We need the rear half of a robot's lower body shell, 50 a year. It hides the frame and takes knocks, but bears no load. White, wiped with household cleaner.

From the robot's centre on the floor:
- The front half meets it on the middle plane, with a 0.6 mm gap. Strips behind that edge take 2.9 mm screws about 10 mm behind the seam, at 395, 560 and 725 mm high on each side.
- The outline there is a rounded oval: half width 251 and depth 248 mm at 325 mm high, 199 and 190 at 766.
- Below 325 mm a scanner needs a free view.
- On top sits a collar, on a plane 781 mm high at the centre that rises 31 degrees to the back.
- Two ribs are bonded inside, at 368 and 604 mm high. Their M4 screws, 55 mm to each side, are driven from behind.
- A power board, 186 x 86 mm, centred 521 mm high, has fuses that must be reached with the shell in place.
- A vented door closes the opening for this, with a gap of 1 mm all round. It is screwed to a frame that is bonded inside the shell and reaches 8 mm into the opening, with 44 mm corners.

A shell some 500 mm wide and 560 mm high, with no load, suits vacuum-formed ABS: one simple tool, colour right through, and a skin that stands wiping. The wall is 2.8 mm.

It leaves the tool backward. The oval would run parallel to that direction near the seams, so the sides there are drawn in for draft. It grows from nothing at the seam itself to 3 degrees within about 13 mm, and stays above that from there to the back. So narrow a strip with less doesn't hold the shell on its tool.

After forming, the router trims the lower edge at 325 mm and the sloping rim for the collar, and cuts an opening of 210 x 150 mm with 20 mm corners, centred 486 mm high. The door's frame leaves 194 x 134 mm of it free. That is wider than the power board and shows all but its top 11 mm and upper corners, so with the door off, fuses are changed through it.

Four 9 mm holes let the M4 screws and their driver through to the ribs. Six 3.4 mm holes along the seams take the 2.9 mm screws, so the whole shell comes off from outside.

The part in build123d (millimetres):

```python
"""Lower rear."""

import math
from bisect import bisect
from functools import cache
from build123d import *

SEAM = 0.6  # between two shells
SHELL_DRAFT = 3  # formed shells, at their seams
LOWER_ROWS = [(295, 253, 250, 2.6), (426, 243, 239, 2.55), (542, 231, 226, 2.45), (657, 215, 208, 2.3), (766, 199, 190, 2.15), (915, 177, 165, 2.1)]
HEM = 325
LOWER_WALL = 2.8
COLLAR_Z, COLLAR_TILT = 781, 31  # the collar's plane on the centre line, and its rise to the back
COLLAR_PLANE = Plane(Pos(0, 0, COLLAR_Z) * Rot(COLLAR_TILT, 0, 0))


def sin(degrees):
    return math.sin(math.radians(degrees))


def cos(degrees):
    return math.cos(math.radians(degrees))


def steps(start, end, count):
    return [start + (end - start) * k / count for k in range(count + 1)]


def blend(rows, at):
    """The other columns of rows where the first is at, on curves that don't overshoot."""
    k = min(max(bisect([row[0] for row in rows], at) - 1, 0), len(rows) - 2)
    rates = [[(v - u) / (b[0] - a[0]) for u, v in zip(a, b)] for a, b in zip(rows, rows[1:])]
    slopes = [rates[0], *([2 * p * q / (p + q) if p * q > 0 else 0 for p, q in zip(a, b)] for a, b in zip(rates, rates[1:])), rates[-1]]
    h = rows[k + 1][0] - rows[k][0]
    t = (at - rows[k][0]) / h
    return [(1 + 2 * t) * (1 - t) ** 2 * a + t * (1 - t) ** 2 * h * p + t * t * (3 - 2 * t) * b + t * t * (t - 1) * h * q
            for a, b, p, q in zip(rows[k], rows[k + 1], slopes[k], slopes[k + 1])][1:]


def oval(turn, full):
    """A point of the unit outline of that fullness."""
    reach = (abs(cos(turn)) ** full + abs(sin(turn)) ** full) ** (-1 / full)
    return reach * cos(turn), reach * sin(turn)


def drafted(half, y, fade):
    """The half width of a shell that leaves its tool along y: it has draft at the seam, until its own curve gives enough."""
    return half - sin(SHELL_DRAFT) * fade * math.tanh(abs(y) / fade)


def outward(skin, turn, level):
    """The normal of a skin, which is a function of the turn round it and the level along it."""
    return (skin(turn + 0.1, level) - skin(turn - 0.1, level)).cross(skin(turn, level + 0.01) - skin(turn, level - 0.01)).normalized()


def seat(skin, turn, level, depth=0):
    """The plane that touches a skin there, or lies that deep under it; x is level, z points out."""
    normal = outward(skin, turn, level)
    return Plane(skin(turn, level) - normal * depth, Vector(0, 0, 1).cross(normal), normal)


def hull(skin, levels, depth=0, count=48):
    """The solid inside a skin, or inside the surface that lies that deep under it."""
    rings = [[skin(turn, level) - outward(skin, turn, level) * depth for turn in steps(0, 360, count)[:-1]] for level in levels]
    for ring in (rings[0], rings[-1]):  # the two ends are flat
        middle = sum(ring, Vector()) / count
        normal = sum(((a - middle).cross(b - middle) for a, b in zip(ring, ring[1:] + ring[:1])), Vector()).normalized()
        ring[:] = [p - normal * (p - middle).dot(normal) for p in ring]
    return Solid.make_loft([Wire([Edge.make_spline(ring, periodic=True, parameters=list(range(count + 1)))]) for ring in rings])


def block(x0, x1, y0, y1, z0, z1, on=Plane.XY):
    """A box between those coordinates of a plane."""
    return Solid.make_box(abs(x1 - x0), abs(y1 - y0), abs(z1 - z0), Plane(on.from_local_coords((min(x0, x1), min(y0, y1), min(z0, z1))), on.x_dir, on.z_dir))


def rod(d, z0, z1, on=Plane.XY, x=0, y=0):
    """A cylinder along the z of a plane."""
    return Solid.make_cylinder(d / 2, abs(z1 - z0), Plane(on.from_local_coords((x, y, min(z0, z1))), on.x_dir, on.z_dir))


def slab(width, height, radius, z0, z1, on=Plane.XY, x=0, y=0):
    """A prism with round corners along the z of a plane."""
    with BuildPart(mode=Mode.PRIVATE) as prism:
        with BuildSketch(Plane(on.from_local_coords((x, y, min(z0, z1))), on.x_dir, on.z_dir)):
            SlotOverall(width, height) if 2 * radius >= height else RectangleRounded(width, height, radius)
        extrude(amount=abs(z1 - z0))
    return prism.part.solid()


def pair(apart, y=0, x=0):
    return [(x - apart / 2, y), (x + apart / 2, y)]


def lower_skin(turn, z):
    half, deep, full = blend(LOWER_ROWS, z)
    x, y = oval(turn, full)
    return Vector(drafted(half, deep * y, 30) * x, deep * y, z)


@cache
def lower_body(depth=0):
    return hull(lower_skin, steps(298, 912, 8), depth)


CLEAR = {2: 2.4, 3: 3.4, 4: 4.5, 5: 5.5, 6: 6.6, 8: 9}  # clearance holes
BACK = Plane((0, 0, 0), (-1, 0, 0), (0, 1, 0))  # seen from behind
ASTERN = 90
SIDES = (1, -1)  # the robot's left, at +x, and its right
BAR_TAPS = pair(110)
HEM_RIB_Z = 368
HIP_RIB_Z = 604


def cut(*solids):
    """Takes solids, and lists of them, out of the piece in hand."""
    add([one for item in solids for one in (item if isinstance(item, list) else [item])], mode=Mode.SUBTRACT)


def head_seat(body, skin, turn, level):
    """The plane on which a screw's head bears on that body."""
    place = seat(skin, turn, level)
    return place.offset(max((point - place.origin).dot(place.z_dir) for point, _ in body.find_intersection_points(Axis(place.origin, place.z_dir))))


WELL_D = 9  # for the screws of the rear shells
DOOR = (210, 150, 20)
DOOR_Z = 486
LOWER_SEAM_SEATS = [head_seat(lower_body(), lower_skin, ASTERN - side * 87.5, z) for side in SIDES for z in (395, 560, 725)]


def screw_holes(seats):
    return [rod(CLEAR[3], -8, 4, place) for place in seats]


@cache
def lower_shell(side):
    with BuildPart(mode=Mode.PRIVATE) as shell:
        add(lower_body() & block(-300, 300, side * SEAM / 2, side * 300, HEM, 900))
        cut(block(-300, 300, -400, 400, 0, 300, COLLAR_PLANE))
        cut(lower_body(LOWER_WALL))
    return shell.part


def wells(view, *heights):
    return [rod(WELL_D, 90, 300, view, x, z) for z in heights for x, _ in BAR_TAPS]


def door_prism(margin=0):
    wide, high, corner = DOOR
    return slab(wide + 2 * margin, high + 2 * margin, corner + margin, 150, 300, BACK, 0, DOOR_Z)


with BuildPart() as shell:
    add(lower_shell(1))
    cut(wells(BACK, HEM_RIB_Z, HIP_RIB_Z), door_prism(), screw_holes(LOWER_SEAM_SEATS))

result = shell.part
```
